A 2 W video transmitter sits in a closed plastic box at the back of a rover and would cook there. This piece spreads its heat.

Datum: middle of the box's open end, x across, y up, z toward the closed end.
- Inside, the box is 58 x 42 mm and 40 mm deep, with 3 mm corner radii. The piece goes in through the open end.
- The transmitter hangs from the top wall by a 6.35 mm threaded jack at x = -20, z = 34, which can clamp up to 2 mm besides the wall. Its flat side is at x = -24; a soft thermal pad, 4 mm thick, is available.
- A charge socket hangs from the top between x = -7 and 7.
- A receiver, 24 x 26 x 8 mm, needs a seat at the bottom, centred on x = 0.
- Knocks on the 116 mm antenna reach the top wall.
- 100 a year.

Heat has to leave a small block and reach as much of the box as possible, so I line three walls with one aluminium strip, 1.2 mm thick and 38 mm long. Two bends need no tooling, and 5052-H32 folds well at a 1.3 mm inside radius.

The upright web stands 0.5 mm off the side wall. That leaves 3.3 mm to the transmitter, which squeezes the 4 mm pad for good contact. The foot runs on to x = 25, 53.5 mm in all, and gives the receiver its seat. The top flange stops at x = -12, 5 mm short of the socket.

A 6.5 mm hole in the top flange takes the antenna jack. The nut clamps flange and plastic wall together, so the metal backs up the wall when the antenna is knocked. I expect the transmitter to run about 30 K over the air, to be tested.

The part in CadQuery (millimetres):

```python
"""Heat spreader. Lines the rear box and keeps the transmitter about 30 K over the air. Clamped by the antenna's jack, it also backs up the wall there."""

import cadquery as cq

WALL = 3
CAP_T = 12
BOX_W = 64
REAR_BOX_H = 48
BOX_OUT = 33
BOX_END = CAP_T + BOX_OUT
MOUTH_WALL = 5
ROD_X = -20
ROD_Z = 34
SMA_HOLE = 6.5
SPREADER_T, SPREADER_R, SPREADER_L, SPREADER_GAP, SPREADER_TOP_X, SPREADER_FOOT_X = 1.2, 1.3, 38, 0.5, -12, 25
SPREADER_X, SPREADER_TOP = WALL + SPREADER_GAP - BOX_W / 2, REAR_BOX_H / 2 - WALL  # its outer faces
SPREADER_FOOT, SPREADER_END = SPREADER_GAP - SPREADER_TOP, BOX_END - MOUTH_WALL - SPREADER_GAP

web, top, foot = SPREADER_X + SPREADER_T, SPREADER_TOP - SPREADER_T, SPREADER_FOOT + SPREADER_T  # its inner faces
outer_r = SPREADER_R + SPREADER_T
spreader = (
    cq.Workplane("XY", origin=(0, 0, SPREADER_END))
    .moveTo(SPREADER_TOP_X, SPREADER_TOP)
    .lineTo(SPREADER_X + outer_r, SPREADER_TOP)
    .tangentArcPoint((-outer_r, -outer_r))
    .lineTo(SPREADER_X, SPREADER_FOOT + outer_r)
    .tangentArcPoint((outer_r, -outer_r))
    .lineTo(SPREADER_FOOT_X, SPREADER_FOOT)
    .lineTo(SPREADER_FOOT_X, foot)
    .lineTo(web + SPREADER_R, foot)
    .tangentArcPoint((-SPREADER_R, SPREADER_R))
    .lineTo(web, top - SPREADER_R)
    .tangentArcPoint((SPREADER_R, SPREADER_R))
    .lineTo(SPREADER_TOP_X, top)
    .close()
    .extrude(-SPREADER_L)
)
rod_hole = (
    cq.Workplane("XZ", origin=(ROD_X, REAR_BOX_H / 2, ROD_Z))
    .circle(SMA_HOLE / 2)
    .extrude(2 * WALL)
)

result = spreader.cut(rod_hole)
```
